The white upper front of an egg-shaped robot figure, 50 a year, for indoor use. Heights are from the pedestal's top, depths forward of the shoulder line. The styled skin is given: half widths of 119 mm at 180, 140 at 305 and 147 at 450. It meets a back shell at depth 0, with screws at (±109, 200), (±122, 260) and (±129, 318). Frame flanges at depth 70 have M4 clearance holes at (±107, 232) and (±107, 301). It must come off forward past a neck of 100 mm diameter, centred at depth 24, and shoulder stubs of 52 mm at height 386. A grey belly panel fills its middle, fixed at (±58, 290), depth 162, and (±84, 208), depth 120. A dark collar, 1.4 mm thick, is glued into the shell round the neck; it reaches 81 mm to each side and forward to depth 150. Below height 175 a seat shell follows, after a seam of 0.5 mm. Two 12 mm microphones look out at (±57, 383). A 250 N push on the chest lamp arrives at (±57, 336), depth 167.

A doubly curved skin with bosses on many levels, 50 times a year, suits sintered PA12: no mould, and no draft to respect. The wall is 3 mm, but 1.4 mm under the collar, whose recess is 1.6 mm deep; the surface is filled and sprayed gloss white.

The shell ends at the shoulder line, so each shoulder stub lies in a half-round edge of 27.5 mm radius. That leaves 1.5 mm, too little for a finger. The neck opening is 107 mm wide with straight flanks toward the rear, so the shell draws off forward.

Four bosses carry M4 heat-set inserts, since the frame's screws may be undone often. Their holes are drawn at 5 mm, 0.6 mm too tight for usual M4 inserts; they must be opened to 5.6 mm before the shell is made, which leaves 2.7 mm of wall in the 11 mm bosses. The joints to back and belly use 2.3 mm pilot holes for tapping screws. Bosses are tied to the skin by ribs or run into it, and all stop 1.5 mm under the surface. Two 10 mm bosses take the push on the lamp, 125 N each, and lead it into the shell. The microphones sit in 12 mm seats behind 4 mm holes.

The part in build123d (millimetres):

```python
"""Chest shell; z from the pedestal's top, y from the shoulder line and negative toward the front: depth 70 is y = -70."""

import math
from functools import cache
from itertools import accumulate
from build123d import *

CUT, KEEP = Mode.SUBTRACT, Mode.INTERSECT
PILOT = 2.3
WALL, SEAM = 3, 0.5
TORSO = [(45, 13, -57, -45, -33, 2), (49, 28, -70, -44, -18, 2), (57, 44, -83, -44, -3, 1.9), (71, 62, -99, -43, 15, 1.85),
         (94, 81, -117, -42, 35, 1.8), (131, 102, -139, -41, 57, 1.8), (180, 119, -160, -39, 76, 1.9), (240, 132, -177, -37, 91, 2.05),
         (305, 140, -189, -35, 101, 2.2), (375, 145, -197, -32, 106, 2.35), (450, 147, -202, -30, 108, 2.45)]
BACK_FULL = 2.3
CHEST = [(-199, 250), (-192, 308), (-188, 343), (-183, 367), (-176, 381), (-164, 392), (-147, 401)]
DECK_Y = (-120, -70, -10, 25, 60, 130)
DECK = [(411, 420, 424, 421, 419, 424), (410, 419, 424, 420.5, 418.5, 426), (409, 416, 424, 419, 419, 430),
        (409, 413, 420.5, 419.5, 425.5, 430), (411.5, 417, 423, 430, 437, 434), (414, 429, 440, 442, 445, 436)]
DECK_HALF, DECK_SWEEP, CREASE_R = 160, 34, 6
WAIST, TONGUE_R, TONGUE_FOOT, WING_X = 175, 41, (63, 207), 104
COLLAR = [(0, -150), (25, -143), (50, -122), (70, -80), (81, 0), (60, 60), (0, 80)]
COLLAR_T = 1.5
LAMP_Y = -187
LAMP_Z = 338
LAMP_TILT = 6
LAMP_EARS, EAR_DEEP, EAR = [(-57, 0), (57, 0)], 20, 10  # bear 250 N on the lens
MIC_AT, MIC_TILT, MIC_HOLE, MIC_D, MIC_L, MIC_SEAT = (57, -170, 383), 45, 4, 12, 6, 4
LUGS = [((58, 290), (40, 290), -162), ((84, 208), (68, 188), -120)]  # chest's boss, belly's post, y of their faces
SHELL_SCREWS = [(109, 200), (122, 260), (129, 318)]
LAMP_FRAME = Plane(Pos(0, LAMP_Y, LAMP_Z) * Rot(-90 - LAMP_TILT, 0, 0))  # z into the torso
NECK_PLATE_Z = 380
CHEST_Y = -70
CHEST_SCREWS = [(107, 232), (107, 301)]
SHOULDER_Z = 386
STUB_R = 26
STUB_GAP = 1.5
NECK_Y = -24
SLEEVE_R = 50
NECK_GAP = 3.5


def across(y):
    """The plane of (x, z) at y; it extrudes toward the front."""
    return Plane.XZ.offset(-y)


def both(points):
    return [(side * x, y) for side in (-1, 1) for x, y in points]


def dots(plane, points, d):
    with BuildSketch(plane) as sketch:
        with Locations(*points):
            Circle(d / 2)
    return sketch.sketch


def pads(plane, points, wide, high, r=0):
    with BuildSketch(plane) as sketch:
        with Locations(*points):
            RectangleRounded(wide, high, r) if r else Rectangle(wide, high)
    return sketch.sketch


def links(plane, pairs, wide):
    with BuildSketch(plane) as sketch:
        for a, b in pairs:
            SlotCenterPoint(((a[0] + b[0]) / 2, (a[1] + b[1]) / 2), b, wide)
    return sketch.sketch


def inset(points, by, closed=False):
    """The points, moved to the right of their run."""
    out, n = [], len(points)
    for k, (u, v) in enumerate(points):
        a, b = (points[k - 1], points[(k + 1) % n]) if closed else (points[max(k - 1, 0)], points[min(k + 1, n - 1)])
        out.append((u + by * (b[1] - a[1]) / math.dist(a, b), v - by * (b[0] - a[0]) / math.dist(a, b)))
    return out


def oval(plane, half, grow=0):
    """A smooth symmetric outline through its right half."""
    with BuildSketch(plane) as sketch:
        with BuildLine():
            Spline(inset(half + [(-u, v) for u, v in half[-2:0:-1]], grow, closed=True), periodic=True)
        make_face()
    return sketch.sketch


def prism(sketch, amount, within=None):
    with BuildPart() as part:
        extrude(sketch, amount)
        if within:
            add(within, mode=KEEP)
    return part.part


def full_curve(angle, full):
    """A point of the unit superellipse: 2 is a circle, more is fuller."""
    s, c = math.sin(math.radians(angle)), math.cos(math.radians(angle))
    r = (abs(s) ** full + abs(c) ** full) ** (-1 / full)
    return r * s, r * c


@cache
def egg(wall=0):
    """The egg, so far under its skin."""
    sections = []
    for k, (z, half, front, widest, rear, full) in enumerate(TORSO):
        a, b = TORSO[max(k - 1, 0)], TORSO[min(k + 1, len(TORSO) - 1)]
        lean = math.atan2(b[1] - a[1], b[0] - a[0])
        less, points = wall * math.cos(lean), []
        for angle in range(0, 360, 15):
            behind = not 90 <= angle <= 270
            u, v = full_curve(angle, BACK_FULL if behind else full)
            points.append(Vector((half - less) * u, widest + ((rear - widest if behind else widest - front) - less) * v, z + wall * math.sin(lean)))
        sections.append(Wire([Edge.make_spline(points, periodic=True, parameters=list(range(len(points) + 1)))]))
    return Solid.make_loft(sections)


@cache
def over_deck(wall=0):
    """All that lies above the deck and before the chest."""
    sections = []
    middle = CHEST + list(zip(DECK_Y, DECK[0]))
    along = list(accumulate(map(math.dist, middle, middle[1:]), initial=0))
    for row in range(1 - len(DECK), len(DECK)):
        share = row / (len(DECK) - 1)
        x = share * DECK_HALF
        line = [Vector(x, y + DECK_SWEEP * share**2, z) for y, z in inset(CHEST + list(zip(DECK_Y, DECK[abs(row)])), wall)]
        corners = [line[-1], Vector(x, line[-1].Y, 500), Vector(x, -260, 500), Vector(x, -260, line[0].Z), line[0]]
        sections.append(Wire([Edge.make_spline(line, parameters=along), *(Edge.make_line(a, b) for a, b in zip(corners, corners[1:]))]))
    return Solid.make_loft(sections)


@cache
def torso(wall=0):
    with BuildPart() as skin:
        add(egg(wall))
        add(over_deck(wall), mode=CUT)
        fillet([e for e in skin.edges() if e.bounding_box().min.Z > WAIST], CREASE_R - wall / 2)
    return skin.part


@cache
def torso_wall():
    with BuildPart() as shell:
        add(torso())
        add(torso(WALL), mode=CUT)
    return shell.part


def belly_outline(grow=0):
    """The grey shield seen from the front: an arc round the lamp, the tongue's flanks and the wings."""
    foot_x, foot_z = TONGUE_FOOT
    drop = LAMP_Z - foot_z
    touch = math.acos(TONGUE_R / math.hypot(foot_x, drop)) - math.atan2(drop, foot_x)
    x, z = (TONGUE_R + grow) * math.cos(touch), LAMP_Z + (TONGUE_R + grow) * math.sin(touch)
    flank = [(x, z), (foot_x + grow, foot_z + grow), (WING_X + grow, WAIST + grow - SEAM), (160, WAIST + grow - SEAM), (160, 0)]
    with BuildSketch(across(0)) as sketch:
        with BuildLine():
            Polyline(flank + [(-u, v) for u, v in flank[::-1]])
            ThreePointArc((-x, z), (0, LAMP_Z + TONGUE_R + grow), (x, z))
        make_face()
        fillet([v for v in sketch.vertices() if abs(v.Y - foot_z - grow) < 0.01], 8)
    return sketch.sketch


def neck_opening():
    return links(Plane.XY.offset(NECK_PLATE_Z + 20), [((0, NECK_Y), (0, NECK_Y + 60))], 2 * (SLEEVE_R + NECK_GAP))


def stub_openings():
    return dots(Plane.YZ, [(0, SHOULDER_Z)], 2 * (STUB_R + STUB_GAP))


def mic_frame(side):
    x, y, z = MIC_AT
    return Plane(Pos(side * x, y, z) * Rot(-90 - MIC_TILT, 0, 0))


lugs = [(across(y), both([boss])) for boss, _, y in LUGS]
with BuildPart() as inside:
    extrude(dots(across(CHEST_Y), both(CHEST_SCREWS), 11), 120)
    extrude(pads(across(CHEST_Y), both([(x + 25, z) for x, z in CHEST_SCREWS]), 50, 2.5), 120)
    extrude(dots(across(0), both(SHELL_SCREWS), 8), 16)
    extrude(pads(across(0), both([(x + 12, z) for x, z in SHELL_SCREWS]), 24, 5), 16)
    for plane, points in lugs:
        extrude(dots(plane, points, 8), 40)
    extrude(dots(LAMP_FRAME.offset(EAR_DEEP), LAMP_EARS, EAR), -EAR_DEEP - 5)
    for side in (-1, 1):
        extrude(dots(mic_frame(side).offset(-5), [(0, 0)], MIC_D + 4), 5 + MIC_SEAT + MIC_L)
    add(torso(WALL / 2), mode=KEEP)
with BuildPart() as shell:
    add(torso_wall())
    extrude(pads(across(0), [(0, WAIST + 150)], 400, 300), 250, mode=KEEP)
    extrude(belly_outline(SEAM), 250, mode=CUT)
    add(prism(oval(Plane.XY.offset(NECK_PLATE_Z), COLLAR, SEAM), 80, over_deck(COLLAR_T + 0.1)), mode=CUT)
    extrude(neck_opening(), 60, mode=CUT)
    extrude(stub_openings(), 200, both=True, mode=CUT)
    add(inside.part)
    extrude(dots(across(CHEST_Y), both(CHEST_SCREWS), 5), 9, mode=CUT)  # M4 heat-set inserts
    extrude(dots(across(0), both(SHELL_SCREWS), PILOT), 12, mode=CUT)
    for plane, points in lugs:
        extrude(dots(plane, points, PILOT), 8, mode=CUT)
    extrude(dots(LAMP_FRAME.offset(EAR_DEEP), LAMP_EARS, PILOT), -10, mode=CUT)
    for side in (-1, 1):
        extrude(dots(mic_frame(side), [(0, 0)], MIC_HOLE), 10, both=True, mode=CUT)
        extrude(dots(mic_frame(side).offset(MIC_SEAT), [(0, 0)], MIC_D), MIC_L + 1, mode=CUT)

result = shell.part
```
